Each spray nozzle has a spring-loaded valve that stops dripping. The stem joins its rubber face to the spring and keeps that face square to the seat.

Datum is the back of the rubber face, valve shut, with distances going away from the seat. The rubber has a peg 4.2 mm thick and 4.5 mm long that should hold in the stem by its own grip. A round guide starts at 2.8 mm, where it is 9.0 mm across; it narrows by 0.5° a side and ends in a flat floor at 17 mm. The valve opens 2.8 mm. The spring is 5.5 mm outside and 12 mm long when free, with 0.28 N/mm. It stands on the guide's floor and must start to open at about 0.7 bar on a 4 mm bore.

Farm chemicals at up to 3 bar surround it. 1,200 a year.

0.7 bar on a 4 mm bore is 0.9 N. At 0.28 N/mm the spring must be pressed about 3 mm, to 9 mm, so its seat in the stem lies 17 - 9 = 8 mm from the rubber.

I mould the stem in acetal, which slides well and stands up to the liquid. It has the guide's own 0.5° of taper, so the gap stays even along its length: 0.12 mm on the diameter when open and 0.17 mm when shut.

It is 13.5 mm long. Shut, 10.7 mm of it lies in the guide, enough to keep the face square; open, 0.7 mm is left before the floor. The spring sits in a bore of 6 mm that narrows slightly toward its seat.

At the other end a 4 mm hole, 5.5 mm deep, grips the 4.2 mm peg. Three grooves 0.6 mm deep along the outside let liquid out from behind the stem, which would otherwise act as a piston.

The part in OpenSCAD (millimetres):

```openscad
// Valve stem. Keeps the poppet square to its seat. It has the guide's draft, the spring lies in its bore, and three grooves vent the room behind it.

$fn = 96;

DRAFT = 0.5;
GUIDE_D = 9;
PEG_D = 4;
PEG_L = 4.5;
STEM_D = GUIDE_D - 0.12;  // guided over 10.7 mm
STEM_L = 13.5;
STEM_BORE = 6;
STEM_FLOOR = 8;
STEM_VENT_D = 1.2;
eps = 0.01;


// A piece turned about z, from the (diameter, z) corners of its half section.
module turned(steps) {
    rotate_extrude()
        polygon([for (s = steps) [s[0] / 2, s[1]]]);
}


function drafted(d, length) = d - 2 * length * tan(DRAFT);


module stem() {
    difference() {
        turned([
            [PEG_D, 0],
            [STEM_D, 0],
            [drafted(STEM_D, STEM_L - 0.3), STEM_L - 0.3],
            [drafted(STEM_D, STEM_L) - 0.6, STEM_L],
            [STEM_BORE, STEM_L],
            [drafted(STEM_BORE, STEM_L), STEM_FLOOR],
            [0, STEM_FLOOR],
            [0, PEG_L + 1],
            [PEG_D, PEG_L + 1]
        ]);

        // vent grooves, wider towards the top
        for (a = [60, 180, 300])
            rotate([0, 0, a])
                translate([STEM_D / 2, 0, -eps])
                    cylinder(h = STEM_L + 2 * eps,
                             d1 = drafted(STEM_VENT_D, eps),
                             d2 = drafted(STEM_VENT_D, -STEM_L - eps));
    }
}


stem();
```
